A 17 kg battery, 190 × 110 mm at its foot and 310 mm high, its edges rounded to 5 mm, stands on the flat steel deck of a driverless truck and must not slide when the truck brakes at 0.43 g. Taking the centre of its foot as datum, two upright M8 rods at 105 mm to either side along its length hold it down from above, and they also fix whatever lies under the battery; a side plate stands 124 mm away on one side and a cylinder's pin 123 mm on the other. The battery is lifted out for service, and 200 trucks are built a year.

Braking pushes the battery with 17 × 9.81 × 0.43 = 72 N, so a light rim round its foot is enough. I laser cut a 2 mm S235 blank, bend up its edges and zinc plate it.

Two walls, 171 mm long and 25 mm high, hold the long sides, and two tabs of 26 mm hold each end. There is 0.5 mm of play all round, so the battery drops in from above.

Between each pair of tabs a flat ear, 30 mm wide, runs out to 116 mm with a 9 mm hole for the rod. A nut on the rod can clamp the ear to the deck, so the tray needs no screws of its own and stays put when the battery is out. The ears end 7 mm short of the nearer neighbour.

The part in build123d (millimetres):

```python
"""Battery tray. Two walls and four tabs shut the battery's foot in; the tie rods pass through an ear at each end. The origin lies on the deck, 2 below the centre of the battery's foot; x runs along the battery."""

import math
from build123d import *

SHEET = 2  # thickness
BATTERY_SIZE = (190, 110, 310)
TRAY_END = 21
BATTERY_HOLES = BATTERY_SIZE[0] + 20
CLEAR = {3: 3.4, 4: 4.5, 5: 5.5, 6: 6.6, 8: 9, 10: 11}  # clearance holes
SIDES = (-1, 1)
Z = Vector(0, 0, 1)
UP = (Align.CENTER, Align.CENTER, Align.MIN)
CUT = Mode.SUBTRACT


def grid(across, along, centre=(0, 0)):
    """Two holes in a row, or four in a rectangle."""
    return [(centre[0] + i * across / 2, centre[1] + j * along / 2) for i in SIDES for j in (SIDES if along else (0,))]


def across(x):
    """The plane with y and z as its axes; it faces +x."""
    return Plane.YZ.offset(x)


def facing(y):
    """The plane with x and z as its axes; it faces -y."""
    return Plane.XZ.offset(-y)


def corner(before, at, after, radius):
    """Start, middle and end of the arc that rounds a corner."""
    a, b = (before - at).normalized(), (after - at).normalized()
    half = math.radians(a.get_angle(b)) / 2
    return at + a * (radius / math.tan(half)), at + (a + b).normalized() * (radius / math.sin(half) - radius), at + b * (radius / math.tan(half))


def joined(arcs):
    """The face inside a round of points and three-point arcs, with lines between them."""
    edges = []
    for this, following in zip(arcs, [*arcs[1:], arcs[0]]):
        if len(this) == 3:
            edges.append(Edge.make_three_point_arc(*this))
        if (following[0] - this[-1]).length > 1e-6:
            edges.append(Edge.make_line(this[-1], following[0]))
    face = Face(Wire(edges))
    return face if face.normal_at().Z > 0 else -face


def outline(points):
    """A polygon; a third number rounds that corner."""
    at = [Vector(*p[:2]) for p in points]
    return joined([corner(at[k - 1], at[k], at[(k + 1) % len(at)], p[2]) if len(p) > 2 else (at[k],) for k, p in enumerate(points)])


def bent(path, t, radius):
    """The section of a bent sheet that lies to the left of a path; radius is the inside one, or a point's third number."""
    at = [Vector(*p[:2]) for p in path]
    normals = [Z.cross(b - a).normalized() for a, b in zip(at, at[1:])]
    near, far = [], []
    for p, given, a, b in zip(at, path, [normals[0], *normals], [*normals, normals[-1]]):
        q, turn, r = p + (a + b) * (t / (1 + a.dot(b))), a.cross(b).Z, (*given, radius)[2]
        near.append((p.X, p.Y, r + t * (turn > 0)) if abs(turn) > 1e-6 else (p.X, p.Y))
        far.append((q.X, q.Y, r + t * (turn < 0)) if abs(turn) > 1e-6 else (q.X, q.Y))
    return outline(near + far[::-1])


def holes(plane, points, d, depth, mode=CUT):
    """Holes from a plane along its normal; with Mode.ADD, round bosses."""
    with Locations(*[plane.location * Pos(*p) for p in points]):
        Cylinder(d / 2, depth, align=UP, mode=mode)


def pad(plane, w, h, height, r=0, centre=(0, 0), mode=Mode.ADD):
    """A rectangular pad or pocket from a plane along its normal."""
    shape = outline([(centre[0] + i * w / 2, centre[1] + j * h / 2, r)[:3 if r else 2] for i, j in ((-1, -1), (1, -1), (1, 1), (-1, 1))])
    extrude(plane * shape, height, mode=mode)


x, y = (size / 2 + 0.5 + SHEET for size in BATTERY_SIZE[:2])
with BuildPart() as part:
    extrude(across(12 - x) * bent([(-y, 25), (-y, 0), (y, 0), (y, 25)], SHEET, SHEET), 2 * x - 24)
    for s in SIDES:
        extrude(facing(s * 32 + 13) * bent([(-x, 25), (-x, 0), (x, 0), (x, 25)], SHEET, SHEET), 26)
    pad(Plane.XY, BATTERY_SIZE[0] + 2 * TRAY_END, 30, SHEET, 5)
    holes(Plane.XY, grid(BATTERY_HOLES, 0), CLEAR[8], SHEET)

result = part.part
```
